In an oil skimmer a sprung vertical rod pushes the lower belt pulley down to keep the belt tight. Distances are from the guide's lower end, with the rod in its normal place.

- The guide is 100 mm tall, with a 17 mm bearing, 15 mm long, at each end.
- The rod travels 20 mm up and 25 mm down.
- A fixed 6 mm pin crosses the guide 50 mm up. It must end the travel both ways and stop the rod turning.
- A 17.03 mm collar clamps on the rod 53 to 63 mm below.
- A 3 mm thick fork is welded on, its upper face 250 mm below. Its hole is 14.2 mm, with a flat 3 mm from the centre, facing along the pin.
- A 4 mm punch, resting on the guide's top, must hold the rod 18 mm up.
- A 50 N sideways knock can act 360 mm below, at full downward travel.
- Coolant and oil; 300 a year.

The pin needs a slot, and the slot decides the strength. At full downward travel it lies in the lower bearing, where the knock gives 50 x 368 = 18.4 N m. With a 6.05 mm slot the 17 mm rod keeps about 220 mm³ along the pin, so 84 MPa, and about 100 MPa the other way. 304 takes that and needs no coating.

The slot is 51 mm long: 45 mm of travel plus the pin. The rod is turned, then ground to 16.95 mm over its upper 147 mm, which covers the bearings at every position. Below that it stays 17 mm for the collar.

A 14 mm spigot, 3 mm long, enters the fork. Its flat sets the fork square to the slot before welding. A 4.2 mm cross hole takes the punch.

The model, in FreeCAD:

```python
"""Rod, in its normal place. In use +x points down; x = 0 is the guide's lower end, and the pin lies along z."""

import FreeCAD as App
import Part
from FreeCAD import Vector

EDGE = 0.5
GUIDE_L = 100
AXLE_X = 300
ROD_D = 17
ROD_PLAY, SPIGOT_D, SPIGOT_FLAT = 0.05, 14, 3
PUSH_IN, TAKE_UP = 20, 25  # the belt may grow by 50, or 3.8%
STOP_X = -50
STOP_D = 6
SLOT_W = 6.05
PARK_D, PARK_IN = 4.2, 18  # a 4 mm punch, put through above the guide, holds the rod in for a belt change
PARK_X = PARK_IN - GUIDE_L - PARK_D / 2
ROD_TOP = -GUIDE_L - TAKE_UP
SLIDE_L = PUSH_IN + 2 - ROD_TOP
SLOT_X, SLOT_L = STOP_X + (PUSH_IN - TAKE_UP) / 2, PUSH_IN + TAKE_UP + STOP_D
FORK_T = 3
FORK_REACH = 50
ROD_END = AXLE_X - FORK_REACH

X = Vector(1, 0, 0)
slide = Part.makeCylinder((ROD_D - ROD_PLAY) / 2, SLIDE_L, Vector(ROD_TOP, 0, 0), X)
shank = Part.makeCylinder(ROD_D / 2, ROD_END - ROD_TOP - SLIDE_L, Vector(ROD_TOP + SLIDE_L, 0, 0), X)
spigot = Part.makeCylinder(SPIGOT_D / 2, FORK_T, Vector(ROD_END, 0, 0), X)
rod = slide.multiFuse([shank, spigot]).removeSplitter()

ends = [e for e in rod.Edges
        if min(abs(e.CenterOfMass.x - x) for x in (ROD_TOP, ROD_END + FORK_T)) < 0.001]
rod = rod.makeChamfer(EDGE, ends)

flat = Part.makeBox(FORK_T, ROD_D, ROD_D, Vector(ROD_END, -ROD_D / 2, SPIGOT_FLAT))

# the pin passes through
r = SLOT_W / 2
x1, x2 = SLOT_X - SLOT_L / 2, SLOT_X + SLOT_L / 2
a, b = Vector(x1 + r, -r, -ROD_D), Vector(x2 - r, -r, -ROD_D)
c, d = Vector(x2 - r, r, -ROD_D), Vector(x1 + r, r, -ROD_D)
outline = Part.Wire([
    Part.LineSegment(a, b).toShape(),
    Part.Arc(b, Vector(x2, 0, -ROD_D), c).toShape(),
    Part.LineSegment(c, d).toShape(),
    Part.Arc(d, Vector(x1, 0, -ROD_D), a).toShape(),
])
slot = Part.Face(outline).extrude(Vector(0, 0, 2 * ROD_D))

park = Part.makeCylinder(PARK_D / 2, 2 * ROD_D, Vector(PARK_X, -ROD_D, 0), Vector(0, 1, 0))

result = rod.cut(flat).cut(slot).cut(park)
Part.show(result)
```
